Two 6005 ball bearings (25 x 47 x 12 mm) carry each axis of a telescope mount, and any play in them shows at the eyepiece. Their outer rings are pressed against the two sides of a housing shoulder, 4 mm wide with a 41 mm bore. The inner rings slip onto a 24.99 mm shaft and are drawn together by an M25 x 1.5 nut.

This part sits between the inner rings, which are 32 mm across at their faces. It must leave 100 to 400 N of preload however hard the nut is tightened, although the bearings and the shoulder vary by some hundredths of a millimetre. It turns with the shaft in a closed, greased housing. With two axes to a telescope, that makes 8,000 a year.

If this ring were as long as the shoulder, the inner rings would meet it before the balls were loaded, and the play would stay. So it is shorter: 3.85 mm against 4. The nut draws the inner rings in until they touch it, and all further force goes through the ring and not the balls.

The preload depends on hundredths of a millimetre, which no fixed length can guarantee. The ring is therefore turned in 303 stainless steel and its face ground to suit the measured shoulder and bearings. A plain ring with two flat faces keeps that quick.

The 25.2 mm bore clears the shaft by 0.1 mm all round. The 31 mm outside stays within the inner rings' faces and 5 mm clear of the housing. That leaves 256 mm² of steel, so 10 kN from the nut would be only 39 MPa.

CAD program (OpenSCAD, mm):

```openscad
// Bearing spacer.

$fn = 96;

bearing_id = 25;
bearing_w = 12;
bearings = [8, 24];
preload = 0.15;
inner_rings = [bearings[0], bearings[1] - preload];  // drawn together, back to back, so that the axis has no play

spacer = [31, bearing_id + 0.2];
spacer_ends = [inner_rings[0] + bearing_w, inner_rings[1]];

module spacer() {
    translate([0, 0, spacer_ends[0]])
        linear_extrude(spacer_ends[1] - spacer_ends[0])
            difference() {
                circle(d = spacer[0]);
                circle(d = spacer[1]);
            }
}

spacer();
```
